Four upright lift screws each turn in two ball bearings, 8 x 22 x 7 mm, one above a steel floor rail and one below a steel deck; one housing must suit both places, so 2,400 are needed a year. Measured from the mounting face, the bearing's outer face must lie at 15 mm. Between bearing and mounting face a 12 mm ring and a thin M8 nut, 13 mm across flats, turn with the screw. Rail and deck each have two 5.5 mm holes, 41 mm apart about the screw's axis, for M4 screws from the far side, and welding may leave them some tenths out of place. An opening begins 28 mm from the axis. The bearing takes up to 230 N along the screw and 150 N of belt pull.

Everything but the two screw holes is round, so I turn it from 6061 bar. Seat and shoulder come from one set-up and stay concentric.

- **Seat:** 21.99 mm in diameter and 7 mm deep, a light press fit for the outer ring, flush at 15 mm.
- **Shoulder:** its 19 mm bore clears the nut's 15 mm corners by 2 mm all round. The ledge that remains has 96 mm², so 230 N presses with only 2.4 MPa.
- **Boss:** 30 mm outside leaves a 4 mm wall round the bearing.
- **Flange:** 52 mm in diameter, which stays 2 mm short of the opening, and 6 mm thick for two M4 threads at 41 mm.

With the threads in the housing and 5.5 mm holes in the steel, the housing can shift 0.75 mm to find the screw's true line before it is tightened.

The part in FreeCAD (millimetres):

```python
"""Bearing housing."""

import FreeCAD as App
import Part
from FreeCAD import Vector

SEAT_TIGHT = 0.01
HOUSING_D = 52
HOUSING_H = 15
HOUSING_FLANGE = 6
HOUSING_HOLES = 41
UP = Vector(0, 0, 1)


def grid(pitch):
    """The corners of a hole pattern; a pitch of 0 gives a pair."""
    return sorted({(i * pitch[0] / 2, j * pitch[1] / 2) for i in (-1, 1) for j in (-1, 1)})


def drill(solid, points, d, way, depth):
    """Holes that start at the points and run that way."""
    return solid.cut([Part.makeCylinder(d / 2, depth, Vector(*point), way) for point in points])


def turned(*profile):
    """A solid of revolution about z, from radii and heights."""
    points = [Vector(r, 0, z) for r, z in profile]
    face = Part.Face(Part.makePolygon(points + points[:1]))
    return face.revolve(Vector(0, 0, 0), UP, 360)


HOUSING_OUTSIDE = [(HOUSING_D / 2, 0), (HOUSING_D / 2, HOUSING_FLANGE - 0.5), (HOUSING_D / 2 - 0.5, HOUSING_FLANGE), (15, HOUSING_FLANGE),
                   (15, HOUSING_H - 0.5), (14.5, HOUSING_H)]
HOUSING_SEAT = (22 - SEAT_TIGHT) / 2
HOUSING_INSIDE = [(HOUSING_SEAT + 0.5, HOUSING_H), (HOUSING_SEAT, HOUSING_H - 0.5), (HOUSING_SEAT, HOUSING_H - 7), (9.5, HOUSING_H - 7), (9.5, 0)]

housing = turned(*HOUSING_OUTSIDE, *HOUSING_INSIDE)
housing = drill(housing, [(*hole, 0) for hole in grid((0, HOUSING_HOLES))], 4, UP, HOUSING_FLANGE)

result = housing
Part.show(result)
```
